- Upright shaft that swings one door leaf of a delivery robot by a lower and an upper arm.
- Datum: the plate under the drive; heights go up from it.
- Arms: at 3 to 7 and 295 to 299 mm. Their bores are 7.96 mm with a flat 3.185 mm from the axis. They must stand in line and without play, and carry the leaf 123 mm from the axis.
- Lower bearing: 8 mm bore, at 19 to 24 mm. Upper bearing: 6 mm bore, at 302.2 to 306.2 mm.
- Between lower arm and lower bearing sits a slip clutch with an 8.05 mm gear bore. It thrusts up on the bearing's inner ring with 970 N. A washer with an M3 screw closes the stack at 3 mm.
- Torque: up to 4 N m, at worst all through the upper arm.
- 12,000 a year.

Twist decides the thickness, as it lets the leaf's top lag behind its foot. Between the arms the shaft is 10 mm thick over 271 mm. There 4 N m twist it by 4,000 x 271 / (80,000 x 982) = 0.014 rad, or 1.7 mm at the leaf's pin. At 8 mm it would be 4.1 mm.

Both ends step down to 7.99 mm, and the top to 5.99 mm for the small bearing. The lower step, at 24 mm, takes the clutch's 970 N from the bearing; the upper one, at 295 mm, carries the top arm. A groove above that arm holds a clip.

The arms are pressed on 0.03 mm tight, so their seats are ground, like those of the bearings. The two flats, 3.2 mm from the axis, are milled in one set-up, which puts the arms in line. 42CrMo4 bar comes quenched and tempered, so nothing warps after turning. The foot is tapped M3.

The model, in build123d:

```python
"""Door shaft. The lower shoulder takes the clutch's thrust, and the upper one carries the top arm."""

from build123d import *

LINK_T = 4
LINK_Z = (3, 295)
SHAFT_BODY = 10
SHAFT_D = 8
SHAFT_FLAT = 3.2
SHAFT_FOOT = LINK_Z[0]
SHAFT_JOURNAL = 6
SHAFT_GROOVE = 7
SHAFT_CLIP_T = 0.9
SHAFT_PLAY = 0.01
SHAFT_TAP = 8
HANGER_Z = 303
SHAFT_SHOULDER = HANGER_Z - 1.6
SHAFT_TOP = HANGER_Z + 3
GEAR_W = 5
LINING_T = 1
DISCS = 4
DISC_H = 1
SHIM_T = 1
GEAR_Z = LINK_Z[0] + LINK_T + LINING_T
BEARING_Z = GEAR_Z + GEAR_W + DISCS * DISC_H + 2 * SHIM_T
CASE_H = BEARING_Z + 5


def bore(places, d, depth=12):
    """Round holes that reach depth to each side of their places."""
    with Locations(*places):
        Cylinder(d / 2, 2 * depth, mode=Mode.SUBTRACT)


def tube(outside, inside, length, start=0):
    with BuildPart() as ring:
        with BuildSketch(Plane.XY.offset(start)):
            Circle(outside / 2)
            Circle(inside / 2, mode=Mode.SUBTRACT)
        extrude(amount=length)
    return ring.part


def turned(profile):
    with BuildPart() as body:
        with BuildSketch(Plane.XZ):
            Polygon(*profile, align=None)
        revolve(axis=Axis.Z)
    return body.part


SHAFT_CLIP_Z, CLIP_PLAY = LINK_Z[1] + LINK_T, 0.05
SHAFT_FLATS = ((SHAFT_FOOT, GEAR_Z), (LINK_Z[1], SHAFT_SHOULDER))

body, r, journal = SHAFT_BODY / 2, (SHAFT_D - SHAFT_PLAY) / 2, (SHAFT_JOURNAL - SHAFT_PLAY) / 2
with BuildPart() as shaft:
    add(turned([(0, SHAFT_FOOT), (r - 0.4, SHAFT_FOOT), (r, SHAFT_FOOT + 0.4), (r, CASE_H), (body, CASE_H), (body, LINK_Z[1]), (r, LINK_Z[1]), (r, SHAFT_SHOULDER - 0.3),
                (r - 0.3, SHAFT_SHOULDER), (journal, SHAFT_SHOULDER), (journal, SHAFT_TOP - 0.4), (journal - 0.4, SHAFT_TOP), (0, SHAFT_TOP)]))
    add(tube(SHAFT_D + 2, SHAFT_GROOVE, SHAFT_CLIP_T + CLIP_PLAY, SHAFT_CLIP_Z - CLIP_PLAY), mode=Mode.SUBTRACT)
    for start, end in SHAFT_FLATS:
        with Locations((0, SHAFT_FLAT, start)):
            Box(SHAFT_D, SHAFT_D, end - start, align=(Align.CENTER, Align.MIN, Align.MIN), mode=Mode.SUBTRACT)
    bore([(0, 0, SHAFT_FOOT)], 3, SHAFT_TAP)
    bore([(0, 0, SHAFT_FOOT)], 2.5, SHAFT_TAP + 2)

result = shaft.part
```
